On a tracked mower, each track gearmotor hangs on an upright frame plate, and the track's pull of up to 1,370 N acts 91.5 mm outboard of that plate. This tries to bend the plate over, by up to 125 N m. Two of these stiffeners, one on each side of the gearmotor, lead the moment down into a closed box section at the plate's foot.

Take the corner of plate and box top as the datum. The box top is flat for 54 mm outward and then bends down; a weld runs along the corner. Each stiffener stands 95 mm ahead of or behind the gearmotor's axis, and the motor's mounting ears reach 83 mm from it. It works outdoors. The yearly need is 1,600.

The moment has to pass from an upright face to a level one, which a triangular plate does with the least steel. I use 4 mm S235, laser cut and left flat.

The foot runs out to the end of the 54 mm flat, where the box bends down. The upright edge is 85 mm, which spreads the load up the plate. Each gusset takes half the moment, about 63 N m. The foot bears on 48 mm after the corner cut, which gives 63,000 N mm / (4 × 48²/6) mm³ = 41 MPa, low enough for a welded joint.

The inner corner is cut off by 6 mm so that the plate clears the weld along the corner. Both tips end blunt, 8 mm wide, because a sharp point would burn away in welding. Standing 95 mm from the axis, the plate leaves 10 mm to the motor's ears.

CAD program (FreeCAD, mm):

```python
"""Gusset."""

import FreeCAD as App
import Part
from FreeCAD import Vector

PLATE = 4
GUSSET_W = 54
GUSSET_H = 85

corners = [(6, 0), (GUSSET_W, 0), (GUSSET_W, 8), (8, GUSSET_H), (0, GUSSET_H), (0, 6)]
points = [Vector(x, y, 0) for x, y in corners]
outline = Part.makePolygon(points + points[:1])
gusset = Part.Face(outline).extrude(Vector(0, 0, PLATE))

result = gusset
Part.show(result)
```
